An open bin on the right flank of an underground rig keeps hand tools and loose steel plates within reach. This part is its floor with front and back walls; two flat end sheets, cut to suit its section, close it.

Requirements, with x forward from the rear axle, y from the centreline and z from the floor:
- Hold at least 45 litres and 80 kg, on floors that shake it with up to 3 g.
- Rest on two arms, each 100 mm wide, centred at x = 1,030 and 1,340, with their tops at z = 570.
- Fit between the end sheets, whose inner faces stand 824.8 and 1,120.2 mm out from the centreline.
- Stay within x = 930 to 1,490 and below z = 1,000.
- Survive dropped tools, water and grit.
- 40 a year.

Floor and two walls make a trough, which is one sheet with two bends. I fold it from 4.8 mm S235, which bends easily and takes knocks. Only the ends then need welding to close it.

The trough is 500 mm long outside, 370 high and 295.5 wide, to fit between the end sheets. Inside that gives 490 × 365 × 295 mm, about 53 litres. It runs from x = 960 to 1,460, so both arms lie fully under the floor.

Between the arms the floor spans 210 mm. At 3 g, 80 kg weigh 2.4 kN, or 4.8 N per millimetre of length. That bends the sheet with 26 Nm and gives about 24 MPa, so it needs no ribs. The thickness is there for dropped steel more than for this load.

The bends have an inner radius of 6 mm. The top edges are left plain.

The floor has four 20 mm drain holes. Without them the open bin, with its ends welded on, can fill with up to 53 litres of water, which rusts it and keeps tools and grit wet. They lie at x = 1,110 and 1,420 and 30 mm in from each end sheet, where they miss both arms by 20 mm. The two between the arms have their centres 30 mm from the nearer one. There the load bends the floor with 13 Nm, half as much as in the middle, so it still needs no ribs.

The model, in FreeCAD:

```python
"""Bin, drawn on its side: x is the brief's x, y is its z, and z runs outward from the inner end sheet."""

import FreeCAD as App
import Part
from FreeCAD import Vector

T5 = 4.76
BEND_DIE = {T5: (6, 35)}
BODY_HALF = 1125
BIN = (960, 1460, 820, 570, 940)
WIDE = BODY_HALF - BIN[2] - 2 * T5  # between the end sheets
DRAIN, DRAIN_XS, DRAIN_IN = 20, (1110, 1420), 30  # holes clear of both arms: diameter, places along x, in from each end sheet


def trough(x0, x1, y0, y1, r):
    """A block as long as the bin is wide, with its two floor corners rounded."""
    block = Part.makeBox(x1 - x0, y1 - y0, WIDE, Vector(x0, y0, 0))
    corners = [e for e in block.Edges
               if abs(e.CenterOfMass.y - y0) < 1e-6 and abs(e.CenterOfMass.z - WIDE / 2) < 1e-6]
    return block.makeFillet(r, corners)


# the folded sheet: its outside less its inside, open at the top
bend = BEND_DIE[T5][0]
outside = trough(BIN[0], BIN[1], BIN[3], BIN[4], bend + T5)
inside = trough(BIN[0] + T5, BIN[1] - T5, BIN[3] + T5, BIN[4] + 10, bend)
sheet = outside.cut(inside)

# the floor's drain holes
drains = [Part.makeCylinder(DRAIN / 2, 20, Vector(x, BIN[3] - 10, z), Vector(0, 1, 0))
          for x in DRAIN_XS for z in (DRAIN_IN, WIDE - DRAIN_IN)]

result = sheet.cut(drains)
Part.show(result)
```
